Lower deck of a quadcopter's hub. Positions in mm from the hub's centre, nose toward -y.
- Four arm roots stand on it at (±56.6, ±56.6). Each has M3 inserts 15 mm from its centre along x and y, which may stray 0.25 mm. Leg sockets hang below on three of each root's four screws.
- A second deck lies 41 mm higher, centre to centre.
- Boards: M3 at (±15.25, ±15.25) and (±24, 58). They need cooling air from below.
- Aerial bracket below: 2.9 mm screws at (±16, -54) and (±16, -72).
- Leads leave through rubber grommets for 14 mm holes at (±46, -12). A cable tie holds one lead at (35, -44).
- Load: a hard landing pushes each leg's foot up with 290 N, 78 mm outboard of its root's centre. In flight each rotor lifts 27 N, 259 mm out.
- Must not short the boards. Outdoors, dry.
- 120 a year.

A hard landing makes 290 x 0.078 = 23 N m at each root, against 7 N m from the rotor's lift. The two decks take it as a couple 41 mm apart, so this one is pulled with about 550 N at each corner. Shared by four screws in 3 mm of plate, that is about 15 MPa on the holes.

Phenolic laminate carries this easily and does not conduct under the boards. I drill and rout it from 3 mm sheet.

The outline is a 158 mm square with its corners cut off, which keeps about 6 mm from the outermost hole centres to the edge. The holes over the inserts are 3.6 mm, so an M3 screw has 0.3 mm of float each way for their 0.25 mm of scatter. The board holes are 3.2 mm, because they place the stack. Two 22 x 14 mm slots under the boards let air in. Two small holes 8 mm apart take the tie. There is also a 40 x 8 mm slot near the left and the right edge.

The part in CadQuery (millimetres):

```python
"""Bottom plate."""

import math
import cadquery as cq

M3_PLATE = 3.2
M3_CLEAR = 3.4
M3_LOOSE = 3.6  # over the inserts of printed blocks, which may stray by 0.25
DECK_T = 3
HUB_HALF = 79
HUB_CORNER = 97
ROOT_R = 80
ROOT_BOLT_R = 15
CORNER = ROOT_R * math.cos(math.radians(45))
GROMMET_X = 46
GROMMET_Y = -12
GROMMET_HOLE = 14
DECK_TIE, TIE_PITCH = (35, -44), 8  # a tie under the bottom plate takes the pull of the sender's lead
BRACKET_SCREWS = [(x, y) for x in (-16, 16) for y in (-72, -54)]
STACK = 30.5  # flight controller stack, 4 x M3 on a 30.5 square
BOARD_TAIL = (24, 58)
STACK_HOLES = [(sx * STACK / 2, sy * STACK / 2) for sx in (-1, 1) for sy in (-1, 1)]
TAIL_HOLES = [(s * BOARD_TAIL[0], BOARD_TAIL[1]) for s in (-1, 1)]
SIDES = (1, -1)
ROOT_BOLTS = [(ROOT_BOLT_R, 0), (0, ROOT_BOLT_R), (-ROOT_BOLT_R, 0), (0, -ROOT_BOLT_R)]
CORNERS = [(CORNER, CORNER), (-CORNER, CORNER), (-CORNER, -CORNER), (CORNER, -CORNER)]
PLATE_HOLES = [(cx + x, cy + y) for cx, cy in CORNERS for x, y in ROOT_BOLTS]


def hub_plate():
    cut = HUB_CORNER * math.sqrt(2) - HUB_HALF
    return (
        cq.Workplane("XY")
        .box(2 * HUB_HALF, 2 * HUB_HALF, DECK_T, centered=(True, True, False))
        .edges("|Z")
        .chamfer(HUB_HALF - cut)
        .edges("|Z")
        .fillet(6)
        .faces(">Z")
        .workplane(origin=(0, 0, DECK_T))
        .pushPoints(PLATE_HOLES)
        .hole(M3_LOOSE)
    )


plate = (
    hub_plate()
    .pushPoints(STACK_HOLES + TAIL_HOLES)
    .hole(M3_PLATE)
    .pushPoints(BRACKET_SCREWS + [(DECK_TIE[0] + s * TIE_PITCH / 2, DECK_TIE[1]) for s in SIDES])
    .hole(M3_CLEAR)
    .pushPoints([(s * GROMMET_X, GROMMET_Y) for s in SIDES])
    .hole(GROMMET_HOLE)
    .pushPoints([(0, 0), (0, 40)])  # cooling air
    .slot2D(22, 14)
    .cutThruAll()
    .pushPoints([(64, 0), (-64, 0)])
    .slot2D(40, 8, 90)
    .cutThruAll()
)

result = plate
```
